- Job: close the front of a welded box pedestal that carries a die sprayer's sliding beam, and keep the box from racking sideways.
- Neighbours, measured from the foot plate's top: two upright steel side plates with inner faces 230.9 mm apart, and a table whose underside is 391 mm up. This piece stands 10 mm behind the side plates' front edges and is joined to them.
- Load: the beam hangs beside the pedestal. When its load is started upward, it tilts the box with 1.3 kNm in this piece's own plane.
- A hand must be able to reach into the box through it.
- Environment: oily mist.
- 60 a year.

The piece works as a stiff panel between two side plates, so a flat plate is enough. I cut it from 9.53 mm S235, which welds readily to the steel sides. It is 230.9 mm wide and 391 mm high and fills the space between foot and table.

The hand opening is a round hole of 110 mm, on the centreline and 200 mm up. A round hole has no corners to start cracks, and near mid-height it leaves whole plate at top and bottom.

If this plate took the full 1.3 kNm alone, the section through the hole would have a modulus of 9.53 x (230.9³ - 110³)/(6 x 230.9) = 75,500 mm³. The stress is then 17 MPa, far below the steel's yield.

Laser cutting makes outline and hole in one pass. The edges are broken 0.25 mm, since hands reach through, and the plate is painted with the finished weldment.

CAD program (build123d, mm):

```python
"""Front plate."""

from build123d import *

X = Vector(1, 0, 0)
PLATE = 9.53
HEAVY_PLATE = 19.05
G18, G14, G38, G12 = 9.728, 13.157, 16.662, 20.955  # pipe threads G1/8, G1/4, G3/8, G1/2
PITCH = {3: 0.5, 4: 0.7, 5: 0.8, 6: 1, 7: 1, 8: 1.25, 10: 1.5, 12: 1.75, 16: 1.5, 30: 1.5, G18: 0.907, G14: 1.337, G38: 1.337, G12: 1.814}
EDGE_BREAK = 0.25  # on cut edges that a hand meets
REAM_STOCK, REAM_SHORT = 0.5, 0.6  # a reamer stops short of a flat floor
SIDE_Y = (355, 605)
TABLE_Z = 410
INSIDE_Y = (SIDE_Y[0] + PLATE, SIDE_Y[1] - PLATE)


def on_x(x, points):
    return [Vector(x, y, z) for y, z in points]


def block(x0, x1, y0, y1, z0, z1, mode=Mode.ADD):
    with Locations(((x0 + x1) / 2, (y0 + y1) / 2, (z0 + z1) / 2)):
        Box(abs(x1 - x0), abs(y1 - y0), abs(z1 - z0), mode=mode)


def tap_drill(size):
    core = size - PITCH[size]
    return round(core, 1) if core < 13 else round(core * 2) / 2


def hole(kind, spots, way, d, depth=0):
    """Holes from each spot along way. Kinds: through, blind, flat, ream, flat ream, bore, sink, tap (blind) and tap through."""
    wall = [(d / 2, 0), (d / 2, depth), (0, depth + (0.3 * d if kind == "blind" else 0))]
    if kind == "sink":
        wall = [(d / 2, 0), (0, d / 2)]
    if kind == "flat ream":
        wall = [(d / 2, 0), (d / 2, depth - REAM_SHORT), ((d - REAM_STOCK) / 2, depth - REAM_SHORT), ((d - REAM_STOCK) / 2, depth), (0, depth)]
    if kind == "tap":
        core, floor = tap_drill(d), depth + 3 * PITCH[d]
        wall = [*wall[:2], (core / 2, depth), (core / 2, floor), (0, floor + 0.3 * core)]
    tool = Solid.revolve(Face(Wire.make_polygon([(r, 0, s) for r, s in [(0, 0), *wall]])), 360, Axis.Z)
    add([tool.moved(Plane(spot, z_dir=way).location) for spot in spots], mode=Mode.SUBTRACT)


def break_edges(t):
    """Breaks the outline and the openings on both faces of a sheet or plate, t thick. Too large to tumble, the blank is deburred by hand."""
    cuts = faces().filter_by(lambda face: 2 * face.area < t * sum(edge.length for edge in face.edges()))
    sides = faces() - cuts
    chamfer(sides.edges() & cuts.edges(), EDGE_BREAK)


with BuildPart() as front:
    block(0, PLATE, *INSIDE_Y, 0, TABLE_Z - HEAVY_PLATE)
    hole("through", on_x(0, [(sum(INSIDE_Y) / 2, 200)]), X, 110, PLATE)  # hand hole
    break_edges(PLATE)

result = front.part
```
